This is the front end of an inline planetary gearbox, and 2,000 are needed a year. From its mounting face (z = 0, z towards the motor) it centres in the machine with a 60 h7 spigot, 3 mm high, and takes four M6 screws on a 70 mm circle at 45 degrees. It holds a 47 mm ball bearing from z = -1 to 11, whose 52.7 mm snap ring starts at z = 7.8; an M55 x 1 nut clamps it from behind and ends at z = 15. A steel housing, 80 mm outside with a 68 H6 bore, butts at z = 15 and has room inside to z = 22.5. Six 3 x 16 spring pins on a 74 mm circle, the first at 0 degrees, stand 9.5 mm into it. A 58 mm carrier turns from z = 16 on. The joint passes 176 N m, the bearing 1,165 N sideways and 1,000 N of thrust, from -25 to +90 °C.

Bearing seat, nut thread and housing seat must share one axis, so the flange is turned from aluminium 6061-T6 with all three cut in one chucking.

The housing's seat is 68.09 mm across. Aluminium shrinks away from steel by 0.035 mm at -25 °C, and 0.09 of interference still leaves a grip. That grip flares the spigot by up to 0.025, so it is turned to 59.975. The seat is a ring 7 mm long with a 60 mm bore, which clears the carrier by 1 mm and stays behind the bearing, so the squeeze doesn't reach the bearing's seat directly.

The snap ring lies on a ledge at z = 7.8, and thrust ends there or at the nut. A relief behind the ledge lets the thread run out. The pin holes are 7 mm deep; each pin carries 176/(6 × 0.037) = 790 N, or 41 MPa on the aluminium. The M6 holes are blind, with 10.5 mm of thread, and their drill points stop about 1.3 mm short of the rear face.

The model, in build123d:

```python
"""Output flange. z = 0 is the mounting face. The ring nut clamps the output bearing's snap ring on its ledge, so thrust ends in this piece.

The housing is pressed on the seat, clear of the bearing, with retaining compound."""

import math
from collections import namedtuple
from build123d import *

BODY_D = 80
BAND_L = 15  # mounting face to housing
EDGE = 0.3  # broken edges
LEAD = 0.5  # lead-in of seats and bores
ROOT = 0.5  # radius at the foot of a shoulder
POINT = 118  # drill point
PITCH = {4: 0.7, 5: 0.8, 6: 1.0, 55: 1.0}
Bearing = namedtuple("Bearing", "number d w edge seal_in seal_out ball balls")
OUTPUT_BEARING = Bearing("6005-2RS NR C3", 47, 12, 0.6, 33.4, 42, 6.4, 10)
SNAP_T = 1.1
SNAP_BACK = 2.1
OUTPUT_SEAT_D = OUTPUT_BEARING.d - 0.005
OUTPUT_BEARING_AT = -1
SHOULDER_AT = OUTPUT_BEARING_AT + OUTPUT_BEARING.w
SPIGOT_SWELL = 0.025  # the housing's grip on the seat flares the spigot by up to this much
SPIGOT_D, SPIGOT_L = 60 - SPIGOT_SWELL, 3  # 60 h7 once the housing is on
MOUTH = 1.2  # chamfer of the bearing bore
MOUNT_M, MOUNT_CIRCLE, MOUNT_THREAD, MOUNT_DRILL = 6, 70, 10.5, 12.2
FRONT_SEAT_D, FRONT_SEAT_L, FRONT_SEAT_BORE = 68, 7, 60
FRONT_SEAT_PRESS = 0.09  # 0.06 at the least, of which 0.025 is left at -25 C
DOWEL_D, DOWEL_L, DOWEL_CIRCLE, DOWELS = 3, 16, 74, 6  # ISO 8752 spring pins
DOWEL_OUT, DOWEL_ROOM = 9.5, 0.5  # longer than the seat, so they clock the housing before it grips
NUT_M = 55
NUT_RELIEF_D = 55.5
NUT_RELIEF_L = 3


def half_section(*steps):
    """Half section of a turned piece, from (diameter, z) corners."""
    with BuildSketch(Plane.XZ) as section:
        with BuildLine():
            Polyline([(d / 2, z) for d, z in steps], close=True)
        make_face()
    return section.sketch


def rims(builder, *corners):
    """The round edges of a turned piece at these (diameter, z) corners."""
    circles = builder.edges().filter_by(GeomType.CIRCLE)
    return [e for e in circles for d, z in corners if abs(2 * e.radius - d) < 1e-3 and (e.arc_center - Vector(0, 0, z)).length < 1e-3]


def point_length(d, angle=POINT):
    return d / 2 / math.tan(math.radians(angle / 2))


def blind_hole(d, depth):
    """A drilled hole with its point, down from z = 0."""
    with BuildPart() as hole:
        revolve(half_section((0, 0), (d, 0), (d, -depth), (0, -depth - point_length(d))), Axis.Z)
    return hole.part


def tapped_hole(m, thread, drilled):
    """A blind thread down from z = 0: the major diameter, then the tap drill and its point."""
    core = m - PITCH[m]
    with BuildPart() as hole:
        revolve(half_section((0, 0), (m, 0), (m, -thread), (core, -thread), (core, -drilled), (0, -drilled - point_length(core))), Axis.Z)
    return hole.part


def polar(r, degrees):
    return r * math.cos(math.radians(degrees)), r * math.sin(math.radians(degrees))


def circle_of(diameter, count, first=0):
    return [polar(diameter / 2, first + 360 * k / count) for k in range(count)]


MOUNT_SPOTS = circle_of(MOUNT_CIRCLE, 4, 45)
DOWEL_SPOTS = circle_of(DOWEL_CIRCLE, DOWELS)
FLANGE_SEAT_D = FRONT_SEAT_D + FRONT_SEAT_PRESS
FLANGE_END = BAND_L + FRONT_SEAT_L
SNAP_AT = SHOULDER_AT - SNAP_BACK - SNAP_T
FLANGE_HOLE_L = DOWEL_L - DOWEL_OUT + DOWEL_ROOM

relief_end = SNAP_AT + NUT_RELIEF_L
with BuildPart() as flange:
    revolve(half_section(
        (OUTPUT_SEAT_D, -SPIGOT_L), (SPIGOT_D, -SPIGOT_L), (SPIGOT_D, 0), (BODY_D, 0), (BODY_D, BAND_L),
        (FLANGE_SEAT_D, BAND_L), (FLANGE_SEAT_D, FLANGE_END), (FRONT_SEAT_BORE, FLANGE_END), (FRONT_SEAT_BORE, BAND_L),
        (NUT_M, BAND_L), (NUT_M, relief_end), (NUT_RELIEF_D, relief_end), (NUT_RELIEF_D, SNAP_AT), (OUTPUT_SEAT_D, SNAP_AT)), Axis.Z)
    chamfer(rims(flange, (OUTPUT_SEAT_D, -SPIGOT_L)), MOUTH)
    chamfer(rims(flange, (SPIGOT_D, -SPIGOT_L), (BODY_D, 0), (FRONT_SEAT_BORE, FLANGE_END)), EDGE)
    chamfer(rims(flange, (OUTPUT_SEAT_D, SNAP_AT), (FLANGE_SEAT_D, FLANGE_END)), LEAD)
    fillet(rims(flange, (SPIGOT_D, 0), (FLANGE_SEAT_D, BAND_L), (FRONT_SEAT_BORE, BAND_L)), ROOT)
    with Locations(*[Plane((x, y, 0), z_dir=(0, 0, -1)) for x, y in MOUNT_SPOTS]):
        add(tapped_hole(MOUNT_M, MOUNT_THREAD, MOUNT_DRILL), mode=Mode.SUBTRACT)
    with Locations(*[(x, y, BAND_L) for x, y in DOWEL_SPOTS]):
        add(blind_hole(DOWEL_D, FLANGE_HOLE_L), mode=Mode.SUBTRACT)

result = flange.part
```
